Job: close the lower end of a small air valve in an aluminium cylinder cap, carry its spring and stop its poppet.

The datum is the cap's underside, heights upward. The valve's bore is 11.00 mm in diameter, open at the underside with a 0.4 mm chamfer; nothing may stand out below. The poppet, 10.9 mm in diameter with a 5 mm spring pocket in its lower face, must come to rest at 3.5 mm. The spring is 4.7 mm outside and 3.5 mm inside, and stands at 1.7 mm.

The space between plug and poppet must breathe to the outside, since the poppet moves 1.2 mm in it. Air at 6 bar presses the open poppet down with 57 N, up to 3 million times. The plug is never taken out. Quantity: 4,000 a year.

Since it never comes out, the plug needs no thread or ring. It is 11.03 mm in diameter and pressed into the 11.00 mm bore, where it has to hold only 57 N. The upper edge tapers by 0.2 mm over 0.5 mm to start it straight.

C360 brass is turned complete from bar and does not rust in the vented space. At 3.5 mm high the plug lies flush with the underside and its top face is the poppet's stop. That face is a broad ring, so the 57 N presses on it with less than 1 MPa.

A 5 mm pocket, 1.8 mm deep, keeps the spring in the middle. Through the 1.7 mm floor goes a 1.5 mm vent. It is much narrower than the spring's 3.5 mm inside, so the last coil stands on solid metal and leaves the hole free.

CAD program (CadQuery, mm):

```python
"""Valve plug. Seats the spring, stops the poppet and vents the room behind it; its rim is knurled to the diameter drawn here, but the knurl itself is not drawn."""

import cadquery as cq

VALVE_BORE = 11
VALVE_PLUG_H, VALVE_VENT, SPRING_ROOM, SPRING_DEPTHS = 3.5, 1.5, 5, (1.8, 3.5)
SPRING_Z = VALVE_PLUG_H - SPRING_DEPTHS[0]


def valve_plug_profile():
    vent, r, room = VALVE_VENT / 2, VALVE_BORE / 2 + 0.015, SPRING_ROOM / 2
    return [(vent, 0), (r, 0), (r, VALVE_PLUG_H - 0.5), (r - 0.2, VALVE_PLUG_H), (room, VALVE_PLUG_H), (room, SPRING_Z), (vent, SPRING_Z)]


profile = valve_plug_profile()

result = cq.Workplane("XZ").polyline(profile).close().revolve(360, (0, 0, 0), (0, 1, 0))
```
